- Carries the shaft of a mixer's pinion, which tilts with the drum and works at 39° to 130° from upright, in two sealed 6004 ball bearings, each 20 × 42 × 12 mm.
- Heights are from the lower bearing's underside, with the pinion on top. The bearings lie at 0 to 12 mm and 51 to 63 mm. A 27 mm spacer keeps their inner rings 39 mm apart, and a nut clamps rings and spacer on the shaft. That nut must not load the balls.
- A pulley turns 7 mm above the upper bearing.
- A mounting plate with a 55.4 mm hole grips the outside from 30 to 38 mm and is fixed to it for good.
- Tooth force: 1,680 N sideways at 107.5 mm.
- Slurry drips on it.
- 1,500 a year.

The pinion overhangs the upper bearing's middle by 50.5 mm, and the bearings are 51 mm apart. The upper one therefore takes 1,680 × 101.5/51 = 3,340 N, or 6.6 MPa on its seat.

I turn the housing from thick S355 tube, 55 mm outside to fit the mounting plate and 63 mm long, flush with both bearings. The wall at the seats is 6.5 mm. The plate is welded on, which distorts the tube, so both seats are bored afterwards.

They are 42.01 mm wide, a sliding fit. The bore between them is 37 mm, which leaves 2.5 mm shoulders and 5 mm round the spacer. The upper seat is 12 mm deep and the lower one 12.5 mm, so the shoulders stand 38.5 mm apart against the spacer's 39 mm. The lower outer ring thus has 0.5 mm of float, and the nut can't squeeze the balls. Chamfers of 1 mm lead the bearings in. The seats are masked when it is painted.

The model, in OpenSCAD:

```openscad
// Pinion housing.

$fn = 96;

bore_fit = 0.01;
end_float = 0.5;  // the lower bearing's outer ring stands so far off its shoulder, so that the nut can't load the balls
small_bearing = [20, 42, 12];  // 6004
housing_d = 55;
housing_bore = 37;
housing_l = 63;
housing_seats = [
    [small_bearing[1], small_bearing[2] + end_float],
    [small_bearing[1], small_bearing[2]]
];

// A housing with a bearing seat at each end, so wide and so deep.
module bearing_tube(outside, bore, length, lower, upper) {
    r = outside / 2;
    b = bore / 2;
    low = (lower[0] + bore_fit) / 2;
    high = (upper[0] + bore_fit) / 2;

    rotate_extrude()
        polygon([
            [low + 1, 0], [r - 1, 0], [r, 1], [r, length - 1], [r - 1, length], [high + 1, length], [high, length - 1],
            [high, length - upper[1]], [b, length - upper[1]], [b, lower[1]], [low, lower[1]], [low, 1]
        ]);
}

bearing_tube(housing_d, housing_bore, housing_l, housing_seats[0], housing_seats[1]);
```
